A 48 V circuit board hangs on the upright rear wall of a water purifier, among water tubes. It needs a cover against drips, spray and fingers.
- Datum: the board's centre and the wall's inner face.
- Board: 80 mm wide, 110 mm high, its front face 7.6 mm off the wall. Keep another 34 mm free in front of it for parts and plugs.
- Most leads leave downward. Two leave to the right, close to the wall, about 35 mm above the centre.
- Room at the sides: 44 mm to the left and 46 mm to the right of the centre.
- Room below: 65 mm, down to a water manifold.
- Above, a 12 mm rod runs forward from the wall, its axis 8 mm right and 71 mm up.
- The supply can deliver 120 W, so the cover must not feed a fire.
- It is reached by screwdriver only from behind the wall.
- 2,000 a year.

Water here comes from above and from the front, so the guard is a hood: closed on top, in front and at both sides, and open below. The leads drop out there, and water that gets in cannot collect.

It is moulded in ABS V0, which puts itself out if the board burns. The walls are 2 mm. It measures 86 × 123 mm and is 44 mm deep, which leaves about 1 mm beside the board and 34 mm in front of it.

The two side leads pass through a notch 24 mm high and 16 mm deep in the right wall. The notch starts at the edge that meets the rear wall, so the mould forms it without a slide and the leads need not be threaded through.

Two 8.6 mm bosses stand on the top edge, one on each side of the rod. Screws from behind the wall cut their own thread in the 3.4 mm holes. Out there the bosses take no room from the board.

CAD program (CadQuery, mm):

```python
"""Board guard. A hood that keeps drips, spray and fingers off the main board.

It is drawn where it stands in the purifier: x to the right, y to the rear, z up.
The board's centre is at x = -68, z = 295, and the wall's inner face at y = 212.
"""

import cadquery as cq

SHEET = 2
REAR_Y = 214
BACK = REAR_Y - SHEET
GUARD_X, GUARD_Z, GUARD_DEPTH, GUARD_WALL, GUARD_NOTCH = (-111, -25), (232, 355), 44, 2, (330, 24, 16)
GUARD_SCREWS = [(x, GUARD_Z[1] + 3) for x in (-85, -40)]

(left, right), (low, high) = GUARD_X, GUARD_Z
notch_z, notch_wide, notch_long = GUARD_NOTCH

guard = (
    cq.Workplane("XZ", origin=(0, BACK, 0))
    .moveTo((left + right) / 2, (low + high) / 2)
    .rect(right - left, high - low)
    .extrude(GUARD_DEPTH, taper=0.8)
    .pushPoints(GUARD_SCREWS)
    .circle(8.6 / 2)
    .extrude(17, taper=0.6)
    # A room is open below, and at a notch for two leads.
    .moveTo((left + right) / 2, (low + high) / 2 - GUARD_WALL)
    .rect(right - left - 2 * GUARD_WALL, high - low)
    .cutBlind(GUARD_DEPTH - GUARD_WALL, taper=0.8)
    .moveTo(right, notch_z)
    .rect(10, notch_wide)
    .cutBlind(notch_long, taper=0.8)
    .pushPoints(GUARD_SCREWS)
    .circle(3.4 / 2)
    .cutBlind(15, taper=0.5)
)

result = guard
```
